The tilting head of a robot wrist, which carries the tool's reducer and encloses a pair of bevel gears. Datum: wrist centre; tilting axis x, tool axis z.

- It tilts ±119° between cheeks 98 apart, whose ends are rounded to a radius of 86 about x.
- Left: the tilting reducer's output, 90 across, face at x −36, M6 threads on 63. 390 N m peak.
- Right: a trunnion with a 76 spigot, face at x 47, six M5 on 89.
- Front: the tool reducer, seat at z 108, spigot 110 x 6, flange 138, eight M6 on 125. 280 N m peak.
- Bevel cartridge on z: 48 spigot, seat at z 64, flange 70, four M4 on 59.
- Stop: rubber buffers 40 across, their faces 36 either side of a plane through the fork's axis and 90 behind the centre, are to be met squarely at 121°; 27 J.
- Two outside pads, facing +y and −y, 81.5 from z at height 124, for a gauge (+y) and a hose arm: two M5 on each, 16 apart along x, and for the gauge also two 4 mm dowels 34 apart.
- Gears in oil. 450 a year.

Two hollow cylinders cross here at right angles, one along the tilting axis and one toward the tool. I cast the housing in sand round an angled core, in A356, as all its weight hangs on the wrist. It is bored from both sides and from the front.

Between the cheeks it reaches from x −39 to 47. Above z 87.5 it widens to 154 across, to surround the tool reducer's 138 flange while clearing the rounded cheeks.

The left wall is 7 thick, and screws from inside hold the reducer's output to it. Only 14 of the 16 places on that circle are used, because the bevel gear passes the other two. The right side is open to 76, so the trunnion and its gear go in there.

An anvil 38 wide is cast on each side. Its face is angled to lie flat on the buffer at 121°, which is to spread the blow. With the fork's present buffers, 40 across and 90 behind the centre, the neck below it, 92 across, gets there first: it touches the buffer's inner rim at 118°, inside the travel, and overlaps it by 3 at 121°. A flat on the neck is no cure: 27 J press the buffer in by 6.5 and carry the head on to 125°, where even a flat 42 from the tool axis, which leaves a wall of only 5, would run 2.5 into the buffer's side. So before the housing is made, the fork must get buffers 30 across, 95 behind the centre, with their faces still at 36; I ask its designer for them, and the anvil is set out from these. These meet the anvil squarely and clear the neck by 5 at 121°; being smaller, they are pressed in by about 9, to between 126 and 127°, where the neck still just clears them. Two tapped holes across the gear room serve as oil filler and drain.

CAD program (FreeCAD, mm):

```python
"""Swivel housing."""

import math
import FreeCAD as App
import Part
from FreeCAD import Vector

HAND = 170
TRAVEL = {"A1": (-185, 185), "A2": (-135, 35), "A3": (-120, 158), "A4": (-350, 350), "A5": (-119, 119), "A6": (-350, 350)}
OVERRUN = 2  # degrees from the end of the travel to the buffers
PITCH = {3: 0.5, 4: 0.7, 5: 0.8, 6: 1, 8: 1.25, 10: 1.5, 12: 1.75, 16: 2, 20: 2.5}
CLEAR = {3: 3.4, 4: 4.5, 5: 5.5, 6: 6.6, 8: 9, 10: 11, 12: 13.5, 16: 18, 20: 22}
SEAT_PLAY = 0.02
GAUGE_REACH = 27
DRAFT = math.tan(math.radians(1.5))


def plane(origin, x_dir, normal):
    return App.Placement(origin, App.Rotation(x_dir, normal.cross(x_dir), normal, "ZXY"))


def face(way, x=0, y=0, z=0):
    """The plane through a point that looks along an axis. On side faces the sketch runs along y and z."""
    sign = 1 if way[0] == "+" else -1
    normal = {"x": Vector(sign, 0, 0), "y": Vector(0, sign, 0), "z": Vector(0, 0, sign)}[way[1]]
    return plane(Vector(x, y, z), Vector(0, sign, 0) if way[1] == "x" else Vector(1, 0, 0), normal)


def polar(radius, angle, about=(0, 0)):
    return about[0] + radius * math.cos(math.radians(angle)), about[1] + radius * math.sin(math.radians(angle))


def radial(radius, angle, z):
    """The plane that touches a cylinder about z; its x runs along the cylinder."""
    return plane(Vector(*polar(radius, angle), z), Vector(0, 0, 1), Vector(*polar(1, angle), 0))


def ring(circle, count, about=(0, 0)):
    return [polar(circle / 2, (k + 0.5) * 360 / count, about) for k in range(count)]


def grid(xs, ys):
    return [(x, y) for x in xs for y in ys]


def oblong(x0, x1, y0, y1, radius=0):
    return [(x0, y0, radius), (x1, y0, radius), (x1, y1, radius), (x0, y1, radius)]


def both_sides(half):
    """An outline from its right half, which rises."""
    return [*half, *[(-p[0], *p[1:]) for p in reversed(half)]]


def corners(points):
    """Each corner of an outline (x, y, radius), with the ways in and out and the angle between them."""
    for k, p in enumerate(points):
        here = Vector(p[0], p[1], 0)
        before, after = points[k - 1], points[(k + 1) % len(points)]
        into = (here - Vector(before[0], before[1], 0)).normalize()
        out = (Vector(after[0], after[1], 0) - here).normalize()
        yield here, into, out, math.atan2(into.cross(out).z, into.dot(out)), p[2] if len(p) > 2 else 0


def grown(points, by):
    """The outline moved outward."""
    hand = math.copysign(1, sum(c[3] for c in corners(points)))
    moved = []
    for here, into, out, turn, radius in corners(points):
        at = here + Vector(into.y + out.y, -into.x - out.x, 0) * (hand * by / (1 + math.cos(turn)))
        moved.append((at.x, at.y, radius and max(radius + by * hand * math.copysign(1, turn), 0.5)))
    return moved


def outline(points, z=0):
    """The wire of an outline with rounded corners."""
    bends, edges = [], []
    for here, into, out, turn, radius in corners(points):
        here = here + Vector(0, 0, z)
        leg = radius * math.tan(abs(turn) / 2)
        crown = here + (out - into).normalize() * (radius / math.cos(turn / 2) - radius) if radius else None
        bends.append((here - into * leg, crown, here + out * leg))
    for (start, crown, end), following in zip(bends, bends[1:] + bends[:1]):
        if crown is not None:
            edges.append(Part.Arc(start, crown, end).toShape())
        if (following[0] - end).Length > 1e-5:
            edges.append(Part.LineSegment(end, following[0]).toShape())
    return Part.Wire(edges)


def layered(points, layers, on):
    """A ruled loft through one outline at two heights: (z, inset)."""
    loft = Part.makeLoft([outline(grown(points, -inset), z) for z, inset in layers], True, True)
    return loft.transformed(on.toMatrix())


def drafted(points, z0, z1, on):
    return layered(points, [(z0, 0), (z1, abs(z1 - z0) * DRAFT)], on)


def revolved(points, on):
    """A section (r, z, radius) revolved about the plane's normal."""
    section = Part.Face(outline(points).rotated(Vector(0, 0, 0), Vector(1, 0, 0), 90))
    return section.revolve(Vector(0, 0, 0), Vector(0, 0, 1), 360).transformed(on.toMatrix())


def discs(d, z0, z1, on, at):
    cylinders = [Part.makeCylinder(d / 2, z1 - z0, Vector(x, y, z0)) for x, y in at]
    return [c.transformed(on.toMatrix()) for c in cylinders]


def seat(on, d, depth, lead=0.8):
    """A bored recess with its lead-in chamfer."""
    r = d / 2
    mouth = [(r, -lead), (r + lead, 0)] if lead else [(r, 0)]
    return [revolved([(0, 0), (0, -depth), (r, -depth), *mouth], on)]


def holes(on, at, d, depth, kind="drill"):
    """Kind: drill, tap, tap through, ream. The tools stand 1 mm proud of the face."""
    tools = discs(d, -depth, 1, on, at)
    if kind == "tap":
        tools += discs(round(d - PITCH[d] + 0.01, 1), -depth - 3 * PITCH[d], 1, on, at)
    return tools


BUFFER_HEIGHT = 25
CENTRE = [(0, 0)]


def beside(angle, radius, offset):
    """A point so far to the left of a ray."""
    return polar(offset, angle + 90, polar(radius, angle))


WAVE_FLANGE = 138
WAVE_CIRCLE = 125
WAVE_SPIGOT = 110
WAVE_OUTPUT = 90
WAVE_FLANGE_TO = 12
WAVE_FACE = 40
WAVE_PILOT = 3
OUTPUT_BOLTS = ring(63, 16)  # M6 on A5; they pass 870 Nm
CHEEK_FLOOR = 64
CARTRIDGE_D = 48
CARTRIDGE_FLANGE = 70
CARTRIDGE_CIRCLE = 59
A5_STOP = TRAVEL["A5"][1] + OVERRUN
A5_STOP_R = 95  # for buffers 30 across, asked of the fork: the neck would meet 40 at 90 first
WEB_HALF = 11
ANVIL_HALF = 19
HEAD = [(46, 87.5, 2), (67, 91, 3), (77, 104, 8)]  # the shoulder of the swivel housing
FLANGE_THICK = 22
A6_BACK, SWIVEL_FRONT = HAND - FLANGE_THICK - WAVE_FACE, 138
A5_OUTPUT = -CHEEK_FLOOR - WAVE_FLANGE_TO + WAVE_FACE
SWIVEL_LEFT, SWIVEL_RIGHT, SWIVEL_WALL = face("-x", A5_OUTPUT - WAVE_PILOT), face("+x", 47), 7
SWIVEL_PILOT = seat(SWIVEL_LEFT, WAVE_OUTPUT, WAVE_PILOT, 0.5)
SWIVEL_ROOM = seat(SWIVEL_RIGHT, 76, 47 - A5_OUTPUT - SWIVEL_WALL)
SWIVEL_BOLTS = holes(face("-x", A5_OUTPUT), [(x, y) for x, y in OUTPUT_BOLTS if y < 30], CLEAR[6], SWIVEL_WALL + 4)  # two places stay free, where the A6 bevel passes
SWIVEL_PLUGS = [holes(face(way, 0, y), CENTRE, 10, 20, "tap through") for way, y in (("+y", 57), ("-y", -57))]  # oil filler and drain
TRUNNION_BOLTS = holes(SWIVEL_RIGHT, ring(89, 6), 5, 14, "tap")
HEAD_MOUTH = seat(face("+z", z=SWIVEL_FRONT), WAVE_FLANGE + 3, SWIVEL_FRONT - A6_BACK)
A6_SEAT = seat(face("+z", z=A6_BACK), WAVE_SPIGOT + SEAT_PLAY, 7)
A6_BOLTS = holes(face("+z", z=A6_BACK), ring(WAVE_CIRCLE, 8), 6, 19, "tap through")
HEAD_THROAT = seat(face("+z", z=A6_BACK - 7), CARTRIDGE_FLANGE + 4, A6_BACK - 7 - CHEEK_FLOOR, 0)
HEAD_SEAT = seat(face("+z", z=CHEEK_FLOOR), CARTRIDGE_D, 36)
HEAD_BOLTS = holes(face("+z", z=CHEEK_FLOOR), ring(CARTRIDGE_CIRCLE, 4), 4, 12, "tap")
HOLDER_Z = 124
HOLDER_THICK = 8
TOOL_D = 125
HOLDER_PAD, STAY_PAD = (radial(TOOL_D / 2 + GAUGE_REACH - HOLDER_THICK, angle, HOLDER_Z) for angle in (90, 270))
HOLDER_BOLTS = holes(HOLDER_PAD, grid([0], (-8, 8)), 5, 13, "tap through")
HOLDER_PINS = holes(HOLDER_PAD, grid([0], (-17, 17)), 4, 14, "ream")
STAY_BOLTS = holes(STAY_PAD, grid([0], (-8, 8)), 5, 13, "tap through")
ANVIL_FACE = [beside(A5_STOP - 90, A5_STOP_R + along, WEB_HALF + BUFFER_HEIGHT) for along in (-29, 15)]  # it ends level with the buffer's outer rim, to clear the fork's crotch
ANVILS = both_sides([ANVIL_FACE[0], (*ANVIL_FACE[1], 3), (72, 108)])


def swivel_body():
    """The outside of the housing, still solid."""
    left, right = SWIVEL_LEFT.Base.x, SWIVEL_RIGHT.Base.x
    barrel = revolved([(0, left), (55, left), (57, 0), (55, right), (0, right)], face("+x"))
    head = revolved([(0, 30), (35, 30), (36, 57), (46, 59, 3), *HEAD, (HEAD[-1][0], SWIVEL_FRONT), (0, SWIVEL_FRONT)], face("+z"))
    body = barrel.fuse(head)
    for x in (-ANVIL_HALF, ANVIL_HALF):
        body = body.fuse(drafted(ANVILS, 0, x, face("+x")))
    for pad in (HOLDER_PAD, STAY_PAD):
        body = body.fuse(layered(oblong(-13, 13, -28, 28, 12), [(-10, 0), (0, 4)], pad))
    return body.removeSplitter()


part = swivel_body()
for feature in (
    SWIVEL_PILOT, SWIVEL_ROOM, SWIVEL_BOLTS, TRUNNION_BOLTS, HEAD_MOUTH, A6_SEAT, A6_BOLTS, HEAD_THROAT, HEAD_SEAT, HEAD_BOLTS,
    HOLDER_BOLTS, HOLDER_PINS, STAY_BOLTS, *SWIVEL_PLUGS,
):
    for tool in feature:
        part = part.cut(tool)

result = part.removeSplitter()
Part.show(result)
```
